Four 5 mm leads run through the middle of a robot's forearm joint, inside a drive tube that spins at up to 3,300 rpm. Design the piece that keeps the leads off that tube.

The datum is the front face of the joint's hub. The hub alone carries your part, in a bore 18 mm long from that face. We make the bore 0.1 mm larger than your outside diameter. The spinning tube has a 29 mm bore and ends 220 mm behind the datum. Your part must cover its end but go no further than 222 mm, because the leads turn sharply there.

A nylon bush with a 1 mm wall is pressed into each mouth, ordered to suit your bore. Through the bushes, the last lead's connector, 8.5 × 10 mm, has to pass beside three leads already in place.

The leads can push the free end sideways with 20 N. The space is dry. The part turns ±190° with the hub. We build 400 joints a year.

A plain tube does it: 25.4 mm outside, 1.5 mm wall, 221 mm long, sawn from 6061-T6 tube and tumbled to take off the burrs. There is nothing to machine.

The bore is 22.4 mm, which leaves 20.4 inside the bushes. With the connector lying against one side, the three leads fit in a row above it.

Outside, 1.8 mm remains all round to the spinning tube. The liner is held at one end only, so its bending matters. With 20 N on the 203 mm that stand free, it moves 20 × 203³ / (3 × 69,000 × 8,070) = 0.1 mm. The 0.1 mm of play in the hub's bore can tilt it by a further 1.2 mm at the free end, which still leaves about 0.5 mm.

The outside stays smooth, so the liner can be glued into the hub's bore over the full 18 mm. At 221 mm it reaches 1 mm past the spinning tube, so the leads never meet that edge.

The model, in CadQuery:

```python
"""Cable liner. It stands on its free end at z = 0; the datum, the hub's front face, is at z = 221.
HUB_END and LINER_X are measured forward along the joint from the robot's elbow axis."""

import cadquery as cq

HUB_END = 196
LINER_D, LINER_WALL, LINER_X = 25.4, 1.5, (-25, HUB_END)
LINER_LONG = LINER_X[1] - LINER_X[0]

result = (
    cq.Workplane("XY")
    .circle(LINER_D / 2)
    .circle(LINER_D / 2 - LINER_WALL)
    .extrude(LINER_LONG)
)
```
